- Job: closes the sensor opening in the front bumper of a floor robot. Three infrared sensors look out through it, straight ahead and 33° to each side. It must pass their light and stop daylight.
- Datum: robot centre on the floor; y forward, z up.
- Bumper wall: 2 mm thick, round about a vertical axis at y = 3. Its outer radius is 163.75 at z = 64 and 163.62 at z = 76.
- Opening: x = ±104, z = 64 to 76, corners 3 mm, measured at y = 118. Its sides close in by 0.6° each toward the front.
- Outside: flush, so that nothing catches on furniture.
- Behind: sensor boards reach 150 mm from the robot's centre, and the bumper moves 4 mm toward them.
- Load: a chair leg may hit it with 60 N.
- Indoors, dust and splashes; 30,000 a year.

The window needs tough, clear plastic that can be dyed to pass infrared only, so I mould it in polycarbonate. A plug fills the opening with 0.1 mm of play all round and ends flush with the bumper's curved face.

Behind the wall a flange 1.2 mm thick reaches 2.5 mm past the opening. It sets the depth and gives the glue its land. A knock pushes the window inward, so the glue must hold it. A chair leg loads only the glue near it: if 20 mm of each long edge share the 60 N, 2 × 20 × 2.5 = 100 mm² carry 0.6 MPa. A structural acrylic adhesive for polycarbonate and ABS holds several MPa.

Plug and flange together are 3.2 mm thick. Even with the bumper pressed in, several millimetres remain to the sensor boards. At both ends the flange would run out to a sharp corner, because the wall curves away there. I cut it back by 0.7 mm, which leaves a flat land for the mould to close on.

The part in CadQuery (millimetres):

```python
"""Bumper window."""

import math
import cadquery as cq

DRAFT = 0.6  # degrees, on every moulded wall
RIM_Z = 87.5
BUMPER_R = 163.5
BUMPER_T = 2
BUMPER_AHEAD = 3
WINDOW_HALF, WINDOW_Z = 104, (64, 76)  # infrared window


def grown(height):
    return abs(height) * math.tan(math.radians(DRAFT))


def bumper_r(z):
    """The bumper's outer radius at that height."""
    return BUMPER_R + grown(RIM_Z - z)


def bumper_band(z0, z1, inner, outer):
    """A band of the bumper's wall, between two depths under its outer face."""
    return (
        cq.Workplane("XZ")
        .polyline([
            (bumper_r(z0) - inner, z0),
            (bumper_r(z0) - outer, z0),
            (bumper_r(z1) - outer, z1),
            (bumper_r(z1) - inner, z1),
        ])
        .close()
        .revolve(360, (0, 0, 0), (0, 1, 0))
        .translate((0, BUMPER_AHEAD, 0))
    )


def window_outline(inset):
    height = WINDOW_Z[1] - WINDOW_Z[0]
    return (
        cq.Sketch()
        .rect(height - 2 * inset, 2 * WINDOW_HALF - 2 * inset)
        .vertices()
        .fillet(3 - inset)
    )


def window_opening(inset=0):
    y0, y1 = 118, 175
    return (
        cq.Workplane("ZX", origin=(0, y0, sum(WINDOW_Z) / 2))
        .placeSketch(
            window_outline(inset),
            window_outline(inset + grown(y1 - y0)).moved(cq.Location((0, 0, y1 - y0))),
        )
        .loft(ruled=True)
    )


pane = bumper_band(WINDOW_Z[0] - 1, WINDOW_Z[1] + 1, BUMPER_T + 0.5, 0).intersect(window_opening(0.1))
flange = bumper_band(WINDOW_Z[0] - 4, WINDOW_Z[1] + 4, BUMPER_T + 1.2, BUMPER_T).intersect(window_opening(-2.5))
window = pane.union(flange)

# a land at each end
land_y = window.val().BoundingBox().ymin + 0.7
result = window.intersect(
    cq.Workplane("XY").box(300, 200, 200, centered=(True, False, True)).translate((0, land_y, 0))
)
```
